- Turns a servo's motion into the crank motion that folds and straightens the leg of a dog's wheelchair.
- Driven by a 9 mm wide GT3 belt of 3 mm pitch from a 24-tooth pulley. The servo turns 270° at most; the crank must turn 225°.
- Runs on a fixed 8 mm journal, in a bush of 10 mm outside diameter and 10 mm length.
- Carries a 4 mm hardened dowel, 14 mm long, at 9 mm radius. The rod on it runs with its middle 2.6 mm from the pulley's inner face.
- Axial room 10.6 mm; free radius 16 mm, belt included.
- Loads: 2.9 N m from the belt, up to 550 N from the rod.
- Open to hair and splashes. 40 a year.

The servo's travel sets the tooth count: 24 × 270 / 225 = 28.8, so 28 is the most that still gives the full crank turn, and it gives the most torque.

The body is 10.3 mm wide, which leaves 0.3 mm of axial play and seats the dowel over about 10 mm. Aluminium 6061-T6 holds a press fit under the rod's offset push. The piece is milled. The grooves are single arcs of 2.05 mm diameter, finished from both faces, so that a thin cutter need not reach the whole width.

The bush's seat is bored true to the teeth, with a 0.4 mm lead-in on both faces. The dowel's seat is 0.02 mm under size. It lies beneath a tooth, not a groove, and about 0.9 mm of wall remains to the nearest grooves. Six 3.6 mm holes share its circle and lighten the pulley.

The part in CadQuery (millimetres):

```python
"""Drive pulley. It turns on its own bush and is the leg's crank; the crank pin stands on +x, out of the face z = 0."""

import math
import cadquery as cq

CRANK_PIN_D = 4
FLANGED_BUSH_BORE = 8  # shaft diameter
CRANK_R = 9
PITCH = 3
BELT_LAND = 0.38  # inside the pitch line
HIP_TEETH = 28
GROOVE_D, GROOVE_DEPTH, TOOTH_TIP = 2.05, 1.28, 0.3  # the groove's arcs are one
HIP_GROOVE = 180 / HIP_TEETH  # from the crank pin, which lies under a tooth, to the next groove
PULLEY_HOLE_D, PULLEY_HOLES = 3.6, 6  # lighten the hip pulley; they and the crank pin are evenly spaced on one circle
JOURNAL_D = FLANGED_BUSH_BORE
PIN_GRIP = 0.02
BORE_LEAD = 0.4  # lead-in chamfer
BUSH_WALL = 1
DRIVE_W = 10.3


def pitch_r(teeth):
    return teeth * PITCH / (2 * math.pi)


def groove_r(teeth):
    """Radius on which the centres of a pulley's round grooves lie."""
    return pitch_r(teeth) - BELT_LAND - GROOVE_DEPTH + GROOVE_D / 2


def toothed_disc(teeth, width, first_groove=0):
    grooves = (
        cq.Workplane("XY")
        .polarArray(groove_r(teeth), 0, 360, teeth)
        .circle(GROOVE_D / 2)
        .extrude(width)
    )
    return (
        cq.Workplane("XY")
        .circle(pitch_r(teeth) - BELT_LAND)
        .extrude(width)
        .cut(grooves)
        .edges("|Z")
        .fillet(TOOTH_TIP)
        .rotate((0, 0, 0), (0, 0, 1), first_groove)
    )


bore_d = JOURNAL_D + 2 * BUSH_WALL
hole_step = 360 / (PULLEY_HOLES + 1)

pulley = toothed_disc(HIP_TEETH, DRIVE_W, HIP_GROOVE)
for face in (">Z", "<Z"):
    pulley = (
        pulley.faces(face)
        .workplane(origin=(0, 0, 0))
        .cskHole(bore_d, bore_d + 2 * BORE_LEAD, 90)
    )
pulley = (
    pulley.faces("<Z")
    .workplane(origin=(CRANK_R, 0, 0))
    .cskHole(CRANK_PIN_D - PIN_GRIP, CRANK_PIN_D + 0.6, 90)  # for an ISO 8734 dowel
    .faces(">Z")
    .workplane(origin=(0, 0, 0))
    .polarArray(CRANK_R, hole_step, hole_step, PULLEY_HOLES, fill=False)
    .hole(PULLEY_HOLE_D)
)

result = pulley
```
